The steel pedestal of a coil uncoiler has a service opening in its flat end wall, and we need a removable cover for it, 120 a year. Measured from the middle of the wall's foot, the opening is 370 mm wide and 680 tall with its centre 400 up; M6 threads sit 212 either side of the middle at heights of 28, 400 and 772, and on the middle line at 28 and 772. The wall is 478 wide, the base frame starts at its foot, and the cover sees nothing worse than shop dust and a knock from a boot.

No load comes through the cover, so it only has to stay flat and keep dirt out. Laser-cut DC01 sheet, 2 mm thick and painted, does that without bends: eight screws hold its edge at steps of 212 and 372 mm.

The outline is 474 x 792 mm. It stops 2 mm inside the wall's edges and 4 mm above the base, so it needs no fitting there. It laps the opening by 52 mm at the sides and 56 mm above and below, which puts every screw in solid wall.

The holes are 7 mm for M6, so 0.5 mm of play all round takes up the scatter of threads in a welded wall. Corners have a 4 mm radius. At about 6 kg, one person can take it off.

CAD program (CadQuery, mm):

```python
"""Pedestal cover. The origin is at a lower corner of the wall, 239 mm beside the middle of its foot; x runs across the wall and y up."""

import cadquery as cq

BASE_REAR = 850
WALL_Y = 372  # the pedestal's front, as BASE_REAR is its rear
COVER_T = 2
PED_W = BASE_REAR - WALL_Y
PED_COVER_H = 800
PED_COVER_HOLES = [(PED_W / 2 + y, z) for y in (-212, 0, 212) for z in (28, 400, 772) if (y, z) != (0, 400)]

cover = (
    cq.Workplane("XY")
    .moveTo(PED_W / 2, PED_COVER_H / 2)
    .rect(PED_W - 4, PED_COVER_H - 8)
    .extrude(COVER_T)
    .edges("|Z")
    .fillet(4)
    .faces(">Z")
    .workplane(origin=(0, 0, 0))
    .pushPoints(PED_COVER_HOLES)
    .hole(7)
)

result = cover
```
